Background: in each lower corner of an ROV's plastic frame, a diagonal stay from the lift point ends. This part passes the stay's pull into the frame.

Datum: the cross bar's rear face at mid-height, 22 mm inboard of the side frame's inner face; x across, y aft, z up.

- Cross bar: 30 mm high. One M6 screw comes through it, 8 mm inboard of the datum at z 0, and projects 13.4 mm.
- Side frame: three M8 screws come through it at y 26.5, 44.5 and 62.5, z 3, and project 15 mm.
- Stay: its fork has an 8.3 mm slot and an M6 bolt along y, centred at (0, 44.5, 33).
- Pull at the lift test: up to 1690 N inboard and 1770 N upward.
- Sea water. Port and starboard are both needed, 60 a year in all.

I make one part for both corners. The lug stands on the middle of the block, and the screw holes are tapped from both sides, so no left and right version is needed.

The block is 44 mm wide, which fills the 22 mm to the side frame, and 72.5 mm long, which takes all three M8 screws. They share the upward pull at about 590 N each. Their threads are 18 mm deep for 15 mm of screw. The M6 holes lie 8 mm to each side of the middle.

The lug is 8 mm thick and 22 mm wide. The inboard pull acts 18 mm above its root: 1690 × 18 / 645 = 47 MPa of bending, plus 10 MPa of tension. Aluminium 6061-T6 carries that easily. The part is milled from a block, then stood on end to round the lug's top to 10 mm, and anodised.

The part in CadQuery (millimetres):

```python
"""Stay foot."""

from math import radians, tan
import cadquery as cq

SIDES = (-1, 1)
PITCH = {3: 0.5, 4: 0.7, 5: 0.8, 6: 1, 7: 0.75, 8: 1.25, 10: 1.5, 12: 1.75, 14: 1.5, 20: 2.5}
INSIDE = 280
FOOT = 152
BAR_Y = (-252, 0, 252)
BAR_W = 45
BAR_H = 30
BAR_MID = FOOT + BAR_H / 2
BAR_BACK = BAR_Y[0] + BAR_W / 2
BAR_FACE_X = (85, 250)
STAY_Y = -185
STAY_FOOT = (258, 200)
LUG_T = 8
FOOT_SCREWS = (-18, 0, 18)
FOOT_SCREW_Z = 170


def tap(size, depth):
    """Blind threads, drilled two pitches deeper."""
    core, floor = (size - PITCH[size]) / 2, depth + 2 * PITCH[size]
    return (
        cq.Workplane("XY")
        .polyline([
            (0, 0), (size / 2, 0), (size / 2, depth), (core, depth),
            (core, floor), (0, floor + core * tan(radians(31))),
        ])
        .close()
        .revolve(360, (0, 0), (0, 1))
    )


def make_stay_foot():
    """A corner block between side frame and cross bar. Its lug lies in the middle and it is tapped from both sides, so that one foot serves either."""
    reach, rise, half = STAY_Y - BAR_BACK, STAY_FOOT[1] - BAR_MID, INSIDE - STAY_FOOT[0]
    block = cq.Workplane("XY", origin=(0, 0, -9)).box(
        2 * half, reach + FOOT_SCREWS[-1] + 10, 24, centered=(True, False, False)
    )
    lug = (
        cq.Workplane("XY", origin=(0, reach, 15))
        .box(22, LUG_T, rise + 10 - 15, centered=(True, True, False))
        .edges("|Y and >Z")
        .fillet(10)
        .faces("<Y")
        .workplane(origin=(0, 0, rise))
        .hole(6.1)
    )
    foot = block.union(lug)
    for s in SIDES:
        foot = foot.cut(tap(6, 15).translate((s * (STAY_FOOT[0] - BAR_FACE_X[1]), 0, 0)))
    for side in ("<X", ">X"):
        foot = (
            foot.faces(side)
            .workplane(origin=(0, reach, FOOT_SCREW_Z - BAR_MID))
            .pushPoints([(y, 0) for y in FOOT_SCREWS])
            .cboreHole(8 - PITCH[8], 8, 18, half)
        )
    return foot


result = make_stay_foot()
```
